- This is one half of the box over a valve's stepper motor and controller. It forms the long wall facing away from the valve, the end wall next to it, and the edge of the top along both.
- Whole box: 108 x 71 mm outside and 140 mm high. Datum: its top face and vertical centre line.
- Other half: the two remaining walls and the rest of the top, joined to this one for good. Its openings for sockets and switches come within 11.2 mm of this half's long outer face and 14.7 mm of its end face.
- Base plate: 104.4 x 67.4 mm, inside the box's foot. Its M3 threads are 136 mm below the datum: two in the long side, 23 mm either side of the middle, and one mid-way along the end.
- Inside: the motor, 56 to 132 mm down, and the circuit board, about 9 mm down. Together they give off up to 36 W, in air at up to 60 °C.
- 300 a year.

A box 140 mm deep and only 71 mm wide leaves little room for a bending tool once its walls begin to close. As half a box, this piece has just two walls on an L-shaped strip of top, and both folds stay open to the tool.

The strip is 6 mm wide beyond the bends. The seam therefore runs outside every socket and switch opening, and no weld crosses one. The end wall stops 0.2 mm short of the long wall's inner face, which leaves a straight corner to weld.

It is cut from 1.52 mm 304 sheet and folded to a 1.6 mm inside radius, then welded to the other half and brushed.

Staggered 3 mm holes lie in two fields: one beside the lower motor, 91 to 124 mm down, and one near the board, 10 to 30 mm down. With the box upright, warm air can rise from one to the other. The top row stays 5 mm clear of the bend, so folding does not stretch it. Three 3.5 mm holes near the foot take the M3 screws.

The model, in CadQuery:

```python
"""Cover back."""

from math import sqrt
import cadquery as cq

COVER_L = 108
COVER_W = 71
COVER_H = 140
SHEET = 1.52
BEND_R = 1.6
COVER_SEAM = 0.2
COVER_HOLE = 3.5
COVER_SCREW_X = 23
COVER_SCREW_Z = 4
COVER_STRIP = 6  # the box is too deep for the brake, so it is two halves, welded and brushed over
VENT_HOLE, VENT_PITCH, VENT_RISE, VENT_FIELDS, VENT_COUNTS = 3, 7.5, 6.5, ((10, 4), (91, 6)), (11, 5)


def vents(count):
    """Staggered holes of one wall, as (across, down from the top)."""
    return [((i - (count - 1 + row % 2) / 2) * VENT_PITCH, first + row * VENT_RISE)
            for first, rows in VENT_FIELDS for row in range(rows) for i in range(count + row % 2)]


def cover_top(corners):
    """One half's share of the flat top, between the bends."""
    return cq.Workplane("XY").polyline(corners).close().extrude(-SHEET)


END_W, CORNER = COVER_W - 2 * (SHEET + COVER_SEAM), SHEET + BEND_R
COVER_WALLS = [(0, COVER_L / 2, COVER_W - 2 * CORNER, END_W, VENT_COUNTS[1], [0]),
               (270, COVER_W / 2, COVER_L - 2 * CORNER, COVER_L, VENT_COUNTS[0], [-COVER_SCREW_X, COVER_SCREW_X])]
TOP_X, TOP_Y = COVER_L / 2 - CORNER, COVER_W / 2 - CORNER
TOP_SEAM = [(-TOP_X, -TOP_Y), (COVER_STRIP - TOP_X, COVER_STRIP - TOP_Y), (TOP_X - COVER_STRIP, COVER_STRIP - TOP_Y),
            (TOP_X - COVER_STRIP, TOP_Y - COVER_STRIP), (TOP_X, TOP_Y)]
COVER_BACK = (TOP_SEAM[::-1] + [(TOP_X, -TOP_Y)], COVER_WALLS)


def make_cover_half(corners, walls):
    """Its top face is z = 0."""
    part = cover_top(corners)
    for angle, reach, bend, width, count, screws in walls:
        x, z = reach - CORNER, -CORNER
        outer, inner = CORNER * sqrt(0.5), BEND_R * sqrt(0.5)
        corner = (
            cq.Workplane("XZ")
            .moveTo(x, 0)
            .threePointArc((x + outer, z + outer), (reach, z))
            .lineTo(reach - SHEET, z)
            .threePointArc((x + inner, z + inner), (x, -SHEET))
            .close()
            .extrude(bend / 2, both=True)
        )
        wall = (
            cq.Workplane("YZ", origin=(reach, 0, 0))
            .moveTo(0, -(COVER_H + CORNER) / 2)
            .rect(width, COVER_H - CORNER)
            .pushPoints([(across, -down) for across, down in vents(count)])
            .circle(VENT_HOLE / 2)
            .pushPoints([(across, COVER_SCREW_Z - COVER_H) for across in screws])
            .circle(COVER_HOLE / 2)
            .extrude(-SHEET)
        )
        for piece in (corner, wall):
            part = part.union(piece.rotate((0, 0, 0), (0, 0, 1), angle))
    return part


result = make_cover_half(*COVER_BACK)
```
